Design the small gear of a greased bevel pair that turns a robot's tool at half the drive shaft's speed. Distances run along its axis from the centre of the universal joint that drives it.

- Mating gear: 24 teeth, module 2 at the large end, 20° pressure angle, 8 mm face; shafts at 30°; common apex at 130 mm.
- Joint hub: 10.04 mm bore from 18 to 37 mm, with a 4 mm cross pin at 25 mm.
- Bearings: 10 mm bores at 37 to 43 mm and 51.5 to 59.5 mm. The second one locates the gear endways.
- Room: a 31 mm bore that ends at 71 mm.
- Torque 5 N·m at peak, reversing at every pick; up to 1,170 rpm.
- Backlash about 0.04 mm.
- 400 a year.

Half speed against 24 teeth means 12 teeth. A gear that small has no room for a useful bore and key, so I turn gear and shaft as one piece in 16MnCr5, mill the teeth, case-harden them and grind the journal.

With the shafts at 30° the pitch cone is only 9.9°, and the teeth run from 61.2 to 69.2 mm. Their tips reach 13.6 mm from the axis, 1.9 mm inside the bore. I use stub teeth, 0.8 modules above the pitch line, with fully rounded roots, because a 12-tooth gear is weak at the foot. At the middle of the face 5 N·m makes about 5,000 / 11.3 = 440 N on a tooth.

The shaft is 10.01 mm for a light press in both bearings, and a 14 mm shoulder at 59.5 mm stops against the second. The cross hole is 4 mm. Its pin sees 500 N at each side of the shaft, or 40 MPa in shear.

CAD program (CadQuery, mm):

```python
"""Pinion."""

import math
import cadquery as cq


def polar(radius, angle):
    return radius * math.cos(math.radians(angle)), radius * math.sin(math.radians(angle))


PLATFORM_RADIUS = 65
GRIP = 0.01
YOKE_PIN = 25
SHAFT_ANGLE, MODULE, PINION_TEETH, GEAR_TEETH, FACE_WIDTH, PRESSURE_ANGLE, BACKLASH = 30, 2, 12, 24, 8, 20, 0.04
PINION_APEX = PLATFORM_RADIUS / polar(1, SHAFT_ANGLE)[1]
PINION_BEARING_Z = (51.5, 59.5)


class Bevel:
    """A straight bevel gear with stub teeth on a spherical involute. Its cone's apex lies at z = apex, its first gap at the angle `first`."""

    def __init__(self, teeth, mate, apex, first):
        shafts, self.teeth, self.apex, self.first = math.radians(SHAFT_ANGLE), teeth, apex, first
        self.pitch_r = MODULE * teeth / 2
        self.cone = math.atan2(math.sin(shafts), mate / teeth + math.cos(shafts))
        self.base = math.asin(math.sin(self.cone) * math.cos(math.radians(PRESSURE_ANGLE)))
        self.height = self.pitch_r / math.tan(self.cone)
        self.heel = apex - self.height
        self.toe = self.heel + FACE_WIDTH
        self.tip_r = self.pitch_r + 0.8 * MODULE / math.cos(self.cone)

    def size(self, z):
        return (self.apex - z) / self.height

    def involute(self, r):
        cone = max(math.atan(r / self.height), self.base)
        return math.acos(min(math.cos(cone) / math.cos(self.base), 1)) / math.sin(self.base) - math.acos(min(math.tan(self.base) / math.tan(cone), 1))

    def flank(self, r, z):
        half = math.pi / (2 * self.teeth) + BACKLASH / (4 * self.pitch_r) + self.involute(r) - self.involute(self.pitch_r)
        return polar(r * self.size(z), math.degrees(half))

    def gap(self, z):
        """The section at z of the gap that lies on +x, with a fully rounded root."""
        base_r = self.height * math.tan(self.base)
        foot, base, middle, tip = (self.flank(r, z) for r in (min(base_r - 0.1, self.pitch_r - 0.7 * MODULE), base_r, self.pitch_r, self.tip_r + 0.1))
        mouth = (tip[0] + 3, tip[1] + 1)
        return (
            cq.Workplane("XY", origin=(0, 0, z))
            .moveTo(*mouth)
            .lineTo(*tip)
            .threePointArc(middle, base)
            .lineTo(*foot)
            .threePointArc((foot[0] - 0.9 * foot[1], 0), (foot[0], -foot[1]))
            .lineTo(base[0], -base[1])
            .threePointArc((middle[0], -middle[1]), (tip[0], -tip[1]))
            .lineTo(mouth[0], -mouth[1])
            .close()
            .val()
        )

    def rim(self):
        return [(self.tip_r, self.heel), (self.tip_r * self.size(self.toe), self.toe)]

    def gaps(self):
        one = cq.Solid.makeLoft([self.gap(z) for z in (self.heel - 0.2, self.toe + 0.2)], True)
        return [one.rotate(cq.Vector(0, 0, 0), cq.Vector(0, 0, 1), self.first + 360 * i / self.teeth) for i in range(self.teeth)]


PINION = Bevel(PINION_TEETH, GEAR_TEETH, PINION_APEX, 180 / PINION_TEETH)
PINION_BLANK = [
    (0, 19),
    (4.5, 19),
    (5 + GRIP / 2, 19.5),
    (5 + GRIP / 2, PINION_BEARING_Z[1]),
    (7, PINION_BEARING_Z[1]),
    (7, PINION.heel),
    *PINION.rim(),
    (0, PINION.toe),
]
PINION_PIN = cq.Workplane("YZ", origin=(0, 0, YOKE_PIN)).circle(4 / 2).extrude(5, both=True)

part = cq.Workplane("XZ").polyline(PINION_BLANK).close().revolve(360, (0, 0, 0), (0, 1, 0))
for gap in PINION.gaps():
    part = part.cut(cq.Workplane(obj=gap))

result = part.cut(PINION_PIN)
```
